Please design the clamp plate that holds the end of a curved spring tape on a boom's collar. The tape is the boom's hinge: to fold, it must be able to flatten across its width right up to the clamp.

Distances are from the boom tube's axis. The tape's convex outer face has its crest at 5.6 mm and a radius of 16.1 mm; the tape is 13 mm wide. The collar below is 10 mm long and has M2 threads 2.6 and 7.4 mm from its end, on the crest line, for countersunk screws. When the boom is folded, the next link bears on the clamp 8 mm from the axis, so nothing may stand above that. Sideways, stay inside a 20 mm circle about the axis.

The locked fold loads the joint with up to 50 N mm. The clamp is pressed on its metal neighbour for months before launch and must then part freely in vacuum. Quantity is forty a year.

Only 2.4 mm lie between the tape's crest and the next link, and the plate uses all of it. I mill it from 6061-T6, 10 mm long like the collar and 15 mm wide at the tape, with sides that follow the 20 mm circle.

Its underside is flat on purpose. A curved one would hold the tape's full section and stop it from flattening. The flat touches only the crest, and the tape's edges lie 1.3 mm below it, free to rise.

Two 2.2 mm holes are countersunk 1.1 mm deep, so the heads stay flush with the face on which the next link bears. The screws are 4.8 mm apart, so 50 N mm loads them with about 10 N.

That outer face gets a clear anodic film, so it can't cold-weld to its neighbour. The face on the tape stays bare.

The part in CadQuery (millimetres):

```python
"""Saddle. Its flat underside clamps only the tape's crown, and leaves the edges room to flatten."""

import cadquery as cq

SINK = 2.24  # ISO 10642 head, in diameters
BEAD_D, BEAD_L, FOLD_PITCH = 20, 10, 16  # the collar's circle and length, and the distance between the axes of folded links
TAPE_T = 0.1
TAPE_CROWN = 5.5
CLAMP_SCREWS, CLAMP_HOLE, SADDLE_W = (2.6, 7.4), 2.2, 15


saddle = (
    cq.Workplane("XY", origin=(-FOLD_PITCH / 2, 0, 0))
    .box(FOLD_PITCH / 2 - TAPE_CROWN - TAPE_T, SADDLE_W, BEAD_L, centered=(False, True, False))
    .intersect(cq.Workplane("XY").circle(BEAD_D / 2).extrude(BEAD_L))
    .faces("<X")
    .workplane(origin=(-FOLD_PITCH / 2, 0, 0))
    .pushPoints([(0, z) for z in CLAMP_SCREWS])
    .cskHole(CLAMP_HOLE, 2 * SINK, 90)
)

result = saddle
```
